- Supports the little finger behind the ring of hair cutting scissors. Stylists fit and remove it by hand.
- Seat, the datum: a flat on the aluminium ring, about 4.4 x 3.4 mm, with a tapped M2.5 x 0.35 hole square to it.
- Behind the seat the ring is 2.9 mm deep; nothing may reach the finger opening beyond.
- A nitrile O-ring, 3 mm bore and 0.7 mm cord, lies on the seat. Squeezed by about a fifth, it keeps the rest from unscrewing.
- Free length above the seat: up to 30 mm.
- Load: 20 N sideways near the outer end.
- Skin contact, sweat, water and disinfectant.
- 4,000 a year.

Round and small, with a thread on its axis, this is a lathe part. It is turned from 420 stainless, hardened and polished for the skin.

It stands 16.5 mm high, with a 3 mm waist and a bulb of about 5.2 mm that keeps the finger from slipping off. A 3.2 mm collar, 0.55 mm high, seats on the flat and fixes the O-ring's squeeze at 0.15 of 0.7 mm, or 21 percent, where the flat reaches under the cord; across the ring's thickness the flat is too narrow, and the squeeze is less. The weakest section is the 2 mm relief under the collar. If it takes all the bending at the seat, 20 N x 15.1 mm over a modulus of 0.785 mm³ gives 385 MPa; hardened 420 yields above 1,000 MPa, so it holds.

The stud is 2.8 mm long and so ends 0.1 mm inside the ring. A 2 mm relief under the collar lets it seat fully. That leaves 1.65 mm of full thread, under five turns, which is the price of a slim ring.

The part in FreeCAD (millimetres):

```python
"""Finger rest."""

import math

import FreeCAD as App
import Part
from FreeCAD import Vector

RING_BAND = 3.1
REST_THREAD = 2.5
REST_FLAT = 0.2
REST_LENGTH = 16.5
REST_COLLAR_D, REST_COLLAR = 3.2, 0.55
REST_FOOT_D, REST_FOOT = 4.2, 1.6
REST_WAIST_D, REST_WAIST_AT = 3, 6.5
REST_FLARE_D, REST_DOME, REST_ROUND = 5.8, 1.4, 1.8  # the bulb: flank and dome, rounded where they meet
REST_STUD, REST_CHAMFER = RING_BAND - REST_FLAT - 0.1, 0.25  # ends inside the band
REST_NECK_D, REST_NECK = 2, 0.9  # thread relief


def rest_profile():
    """Radius and height, from the top of the bulb to the end of the stud; z = 0 is the collar's seat."""
    bulb, waist, foot = REST_FLARE_D / 2, REST_WAIST_D / 2, REST_FOOT_D / 2
    collar, neck, thread = REST_COLLAR_D / 2, REST_NECK_D / 2, REST_THREAD / 2
    top = Vector(0, 0, REST_LENGTH)
    waist_point = Vector(waist, 0, REST_WAIST_AT)
    foot_point = Vector(foot, 0, REST_FOOT)

    # circles of the dome and the flank
    dome_r = (bulb**2 + REST_DOME**2) / (2 * REST_DOME)
    dome_c = Vector(0, 0, REST_LENGTH - dome_r)
    flank = Part.Circle(Vector(bulb, 0, REST_LENGTH - REST_DOME), waist_point, foot_point)
    flank_r, flank_c = flank.Radius, flank.Center

    # centre of the rounding, inside the dome's circle and outside the flank's
    to_dome, to_flank = dome_r - REST_ROUND, flank_r + REST_ROUND
    span = flank_c - dome_c
    along = (to_dome**2 - to_flank**2 + span.Length**2) / (2 * span.Length)
    across = math.sqrt(to_dome**2 - along**2)
    u = span / span.Length
    round_c = dome_c + u * along + Vector(-u.z, 0, u.x) * across

    # where the rounding meets the dome and the flank
    out = (round_c - dome_c).normalize()
    dome_mid = dome_c + (out + Vector(0, 0, 1)).normalize() * dome_r
    dome_end = dome_c + out * dome_r
    side = (flank_c - round_c).normalize()
    round_mid = round_c + (out + side).normalize() * REST_ROUND
    flank_start = round_c + side * REST_ROUND

    arcs = [
        Part.Arc(top, dome_mid, dome_end).toShape(),
        Part.Arc(dome_end, round_mid, flank_start).toShape(),
        Part.Arc(flank_start, waist_point, foot_point).toShape(),
    ]
    lines = Part.makePolygon([
        foot_point,
        Vector(foot, 0, REST_COLLAR),
        Vector(collar, 0, REST_COLLAR),
        Vector(collar, 0, 0),
        Vector(neck, 0, 0),
        Vector(neck, 0, -REST_NECK),
        Vector(thread, 0, -REST_NECK),
        Vector(thread, 0, REST_CHAMFER - REST_STUD),
        Vector(thread - REST_CHAMFER, 0, -REST_STUD),
        Vector(0, 0, -REST_STUD),
        top,
    ])
    return Part.Wire(arcs + lines.Edges)


result = Part.Face(rest_profile()).revolve(Vector(0, 0, 0), Vector(0, 0, 1), 360)
Part.show(result)
```
